The outer end of a track's drive shaft runs in a self-aligning bearing, 25 x 52 x 18 mm, which this part holds on the inside of a 4 mm frame wall, in mud and spray. Measured inward from that wall's inner face, along the shaft, the bearing starts at 5 mm, a 52 x 7 mm lip seal ends at 34 and the sprocket's hub begins at 51; the wall has a 34.4 mm hole on the axis and four 9 mm holes on a 50 mm square, and the frame's top is 43 mm above the axis. The bearing carries 5.8 kN and must be free to move 1.5 mm outward; a 30 mm end plate goes in from outside, and a cap with a 31.05 mm skirt then closes the opening. Yearly number: 80.

The bearing's outer ring stands still under its load and has to slide, so its bore is 52 H7, a close sliding fit. At 5.8 kN / (52 x 18 mm²) the pressure is 6.2 MPa, which aluminium bears easily; it also mills quickly and doesn't rust.

The body is a 68 mm square, 34 mm deep, with 8 mm of wall beside the bore at the middle of each side and 5.3 mm between the bore and the screws' threads. Seal and bearing share one bore, open toward the sprocket. It ends 30.5 mm deep, 1.5 mm beyond the bearing, which is the travel asked for.

Toward the frame a 34 mm pilot stands 3.5 mm high and centres the housing in the wall. Its 31 mm bore passes the end plate and then grips the cap. Four blind M8 threads, 16 mm deep, take screws from outside, so no hole leads into the grease.

Bore and outline are milled in one set-up, pilot and threads in the second.

CAD program (FreeCAD, mm):

```python
"""Bearing housing. z = 0 is its open face, toward the sprocket; z points outward, and the frame wall's inner face lies at z = 34.
FRAME_X, FRAME_IN, SHAFT_X1, END_PLATE_X and HOUSING_X count outward from the vehicle's middle."""

import FreeCAD as App
import Part
from FreeCAD import Vector

SIDES = (1, -1)
CHAMFER = 0.5
PITCH = {3: 0.5, 4: 0.7, 6: 1, 8: 1.25, 10: 1.5, 12: 1.75, 16: 2}
FRAME_X = 400
FRAME_T = 4
FRAME_IN = FRAME_X - FRAME_T
SHAFT_X1 = 390
HOUSING_PLAY = 0.015
END_PLATE_GAP = 1
OUTER_BEARING = (25, 52, 18)
END_FLOAT = 1.5
END_PLATE_X = SHAFT_X1 + END_PLATE_GAP
HOUSING_W, HOUSING_T, HOUSING_R, HOUSING_BOLTS, HOUSING_THREAD, HOUSING_RELIEF = 68, 34, 9, 50, 16, (44, 1)
HOUSING_X, HOUSING_PILOT, HOUSING_PILOT_H = FRAME_IN - HOUSING_T, 34, 3.5
CAP_SEAT = 31


def rims(part, *rings):
    """The round edges about z at these (diameter, z)."""
    return [e for e in part.Edges if isinstance(e.Curve, Part.Circle) and any(abs(e.Curve.Radius - d / 2) < 0.001 and (e.Curve.Center - Vector(0, 0, z)).Length < 0.001 for d, z in rings)]


HOUSING_SCREWS = [(a * HOUSING_BOLTS / 2, b * HOUSING_BOLTS / 2) for a in SIDES for b in SIDES]
OUTER_SEAT, HOUSING_SHOULDER = OUTER_BEARING[1] + HOUSING_PLAY, END_PLATE_X + END_FLOAT - HOUSING_X

housing = Part.makeBox(HOUSING_W, HOUSING_W, HOUSING_T, Vector(-HOUSING_W / 2, -HOUSING_W / 2, 0))
housing = housing.makeFillet(HOUSING_R, [e for e in housing.Edges if e.BoundBox.ZLength > HOUSING_T / 2])
housing = housing.fuse(Part.makeCylinder(HOUSING_PILOT / 2, HOUSING_T + HOUSING_PILOT_H)).removeSplitter()
housing = housing.cut(Part.makeCylinder(OUTER_SEAT / 2, HOUSING_SHOULDER))
housing = housing.cut(Part.makeCylinder(HOUSING_RELIEF[0] / 2, HOUSING_SHOULDER + HOUSING_RELIEF[1]))
housing = housing.cut(Part.makeCylinder(CAP_SEAT / 2, HOUSING_T + HOUSING_PILOT_H + 1))
housing = housing.removeSplitter()
housing = housing.makeChamfer(CHAMFER, rims(housing, (OUTER_SEAT, 0), *[(d, HOUSING_T + HOUSING_PILOT_H) for d in (HOUSING_PILOT, CAP_SEAT)]))
for x, y in HOUSING_SCREWS:
    top = Vector(x, y, HOUSING_T)
    housing = housing.cut(Part.makeCylinder(8 / 2, HOUSING_THREAD, top, Vector(0, 0, -1)))
    housing = housing.cut(Part.makeCylinder((8 - PITCH[8]) / 2, HOUSING_THREAD + 3 * PITCH[8], top, Vector(0, 0, -1)))

result = housing.removeSplitter()
Part.show(result)
```
